Two posts hang a drone's belly plate, with battery, camera and legs, from the spar that carries the arms.

- Spar above: 40 wide, flat underside, 2 mm wall. Two M4 × 12 screws come down through that wall, 22 apart across the spar.
- Fuselage floor below, 81.5 mm under the spar and parallel to it. Two M4 × 16 screws come up through 7.5 mm of plate and skin, also 22 apart and in line with the upper pair.
- Worst flight case: 35 kg gross lift, so at most 172 N of pull in each post; landing reverses it.
- Stay within the spar's 40 mm width; a power board begins 7 mm inboard of the screw line.
- Dry, inside the fuselage.
- 300 a year.

A length of flat bar already has the right section: 40 mm wide like the spar, and 10 mm thick, which leaves 3 mm of metal on each side of an M4 thread. So the post is sawn from 6061 bar at 81.5 mm, then drilled and tapped, with no milling of its faces.

Each end has two M4 threads on the 22 mm pitch, 13 mm deep. The upper screws enter by 10 mm and the lower ones by 8.5 mm, so neither bottoms.

Two 22 mm holes through the broad face take out about 20 g of the 88 g blank. They sit 26 mm apart, with a 4 mm web between them and about 6 mm to the ends of the tapped holes. Beside each hole 18 × 10 mm remains, so 172 N makes only 1 MPa. The threads set the thickness, not the pull.

CAD program (build123d, mm):

```python
"""Spar post. Its origin lies in its middle, with z up; BELLY and FLOOR are heights from the middle of the spar."""

from build123d import *

SKIN = 2.5
BELLY = -94
FLOOR = BELLY + SKIN
SPAR_W = 40
SPAR_H = 20
POST_T = 10
POST_PITCH = 22
POST_TAP = 13
POST_EYE = 22
POST_EYE_Z = 13
POST_H = -SPAR_H / 2 - FLOOR

with BuildPart() as post:
    Box(POST_T, SPAR_W, POST_H)
    with Locations(Plane.YZ):
        with GridLocations(0, 2 * POST_EYE_Z, 1, 2):
            Cylinder(POST_EYE / 2, POST_T, mode=Mode.SUBTRACT)
    for way in (1, -1):
        with Locations(Plane((0, 0, way * POST_H / 2), x_dir=(1, 0, 0), z_dir=(0, 0, way))):
            with GridLocations(0, POST_PITCH, 1, 2):
                Hole(2, POST_TAP)

result = post.part
```
